Both flanks of a milled aluminium carriage have openings that must be closed against weld spatter and knocks, yet opened by a fitter to reach valves and screws. Measured back from the front end and down from the top edge, a valve bay spans 26 to 89 mm and 15 to 42 mm, a screw hole 12 to 22 mm and 13 to 24.2 mm, and on the right flank only, a switch pocket 11.8 to 38 mm and 37 to 51.2 mm. The flank is flat and may be tapped 7 mm deep elsewhere, except more than 52 mm down, where the wall is only 4 mm; another part starts 95 mm back, and 400 carriages are built a year.

One flat shape can serve both flanks if it covers the right one, which has the extra pocket. I cut it by laser from 4 mm aluminium 5052-H32, 82 x 54 mm, with no bend and no countersink, so either face can lie outward and there is no left or right part.

Set 11 mm behind the front end, it laps the switch pocket by 0.8 mm there and ends at 93 mm, 2 mm short of the next part.

Three 4.5 mm holes take M4 screws where the flank has metal. One is 5 mm below the top edge, above the screw hole. Two are 47.5 mm down, between the bay's lower edge and the thin wall; the forward one, 44 mm back, also clears the switch pocket.

The model, in CadQuery:

```python
"""Side cover.

The origin is at the cover's front end and top edge, 11 behind the carriage's front end; y runs back and z up.
COVER_SCREWS gives each hole's distance behind the carriage's front end, and its height where the top edge is at AXIS_Z.
"""

import cadquery as cq

CLEARANCE = {2: 2.2, 3: 3.4, 4: 4.5, 5: 5.5, 6: 6.6, 8: 9}
AXIS_Z = 92
COVER_FROM, COVER_L, COVER_H, COVER_T, COVER_CORNER = 11, 82, 54, 4, 1.5
COVER_SCREWS = [(19.5, 87), (44, 44.5), (84, 44.5)]

result = (
    cq.Workplane("YZ")
    .center(COVER_L / 2, -COVER_H / 2)
    .rect(COVER_L, COVER_H)
    .extrude(COVER_T)
    .edges("|X")
    .fillet(COVER_CORNER)
    .copyWorkplane(cq.Workplane("YZ"))
    .pushPoints([(y - COVER_FROM, z - AXIS_Z) for y, z in COVER_SCREWS])
    .circle(CLEARANCE[4] / 2)
    .cutThruAll()
)
```
